- A driven blade and a pressure roller grip solder wire between them. Two equal gears of this design make them turn at the same speed in opposite directions.
- The axes are 18.0 apart for 1.0 mm wire. They close to 17.9 for thin wire and open to 18.45 for 1.6 mm wire, and the gears must run at all of these.
- Each gear sits on a turned steel seat 10.04 in diameter and just under 4 long, against a shoulder.
- A steel disc 16.4 in diameter, which holds the blade, lies against the driven gear on the side away from its shoulder. The roller's gear ends in the same plane and must clear the disc.
- Torque: at most 0.45 N m, at about 63 rpm, in short bursts.
- No lubrication that could reach the wire.
- Two per machine, 800 a year.

Equal speed at 18 mm centres means two gears of 18 mm pitch diameter. The changing distance picks the module. With module 0.5 and 36 teeth, the contact ratio at 18.45 falls to about 0.9 and the drive would be interrupted. Module 1 with 18 teeth keeps 1.1. Eighteen teeth are also just enough to avoid undercut at 20 degrees.

The teeth are thinned for 0.2 of backlash. Closing by 0.1 uses 0.07 of it, so the pair never binds.

All the torque on one tooth is 0.45 / 0.009 = 50 N. With a form factor of 0.31, and counting only the 3 mm of full tooth height between the chamfers, the root sees 50 / (3 × 1 × 0.31) = 54 MPa, which brass carries, and brass runs dry at this speed.

The blank is turned with its chamfers, reamed to 10.00 and then hobbed. The 0.04 press on the seat holds it without a key, and 2.75 mm of rim remain under the teeth.

With plain rims, the teeth of the roller's gear would rub on the blade's disc. Their radii add up to 10 + 8.2 = 18.2, so they overlap by 0.2 at 18.0 and by 0.3 at 17.9, with no gap between the faces. So the blank has a 0.5 × 45° chamfer on both rims. Along the axis, that leaves a gap to the disc of 0.5 - 0.2 = 0.3 at 18.0 and 0.5 - 0.3 = 0.2 at 17.9, and the middle 3 mm of each tooth keep their full height. With both rims alike, the gear can go on either way round.

The model, in FreeCAD:

```python
"""Feed gear."""

import math
import FreeCAD as App
import Part
from FreeCAD import Vector

GEAR_MODULE = 1
GEAR_TEETH = 18
GEAR_T = 4
GEAR_BORE = 10
BACKLASH = 0.2
RIM_CHAMFER = 0.5  # keeps the roller's gear off the blade's disc

pitch = GEAR_MODULE * GEAR_TEETH / 2
base, root, tip = pitch * math.cos(math.radians(20)), pitch - 1.25 * GEAR_MODULE, pitch + GEAR_MODULE
axis = Vector(0, 0, 1)


def flank(r, side):
    def involute(radius):
        angle = math.acos(min(base / radius, 1))
        return math.tan(angle) - angle

    turn = side * ((math.pi * GEAR_MODULE - BACKLASH) / (4 * pitch) + involute(pitch) - involute(r))
    return Vector(r * math.cos(turn), r * math.sin(turn), 0)


# one tooth and the root arc that leads to the next one
step = 2 * math.pi / GEAR_TEETH
gap_middle = Vector(root * math.cos(step / 2), root * math.sin(step / 2), 0)
gap_turn = step + math.atan2(flank(root, -1).y, flank(root, -1).x)
gap_end = Vector(root * math.cos(gap_turn), root * math.sin(gap_turn), 0)
tooth = [
    Part.LineSegment(flank(root, -1), flank(base, -1)).toShape(),
    Part.Arc(flank(base, -1), flank(pitch, -1), flank(tip, -1)).toShape(),
    Part.LineSegment(flank(tip, -1), flank(tip, 1)).toShape(),
    Part.Arc(flank(tip, 1), flank(pitch, 1), flank(base, 1)).toShape(),
    Part.LineSegment(flank(base, 1), flank(root, 1)).toShape(),
    Part.Arc(flank(root, 1), gap_middle, gap_end).toShape(),
]
outline = Part.Wire([
    edge.rotated(Vector(), axis, i * 360 / GEAR_TEETH)
    for i in range(GEAR_TEETH)
    for edge in tooth
])
gear = Part.Face(outline).extrude(Vector(0, 0, GEAR_T))
gear = gear.cut(Part.makeCylinder(GEAR_BORE / 2, GEAR_T))

# two 45 degree cones, which chamfer the rims
profile = Part.makePolygon([
    Vector(0, 0, 0),
    Vector(tip - RIM_CHAMFER, 0, 0),
    Vector(tip - RIM_CHAMFER + GEAR_T / 2, 0, GEAR_T / 2),
    Vector(tip - RIM_CHAMFER, 0, GEAR_T),
    Vector(0, 0, GEAR_T),
    Vector(0, 0, 0),
])
cones = Part.Face(profile).revolve(Vector(), axis, 360)
cones = cones.rotated(Vector(), axis, 180 / GEAR_TEETH)  # the seam lies between two teeth
gear = gear.common(cones).removeSplitter()

result = gear
Part.show(result)
```
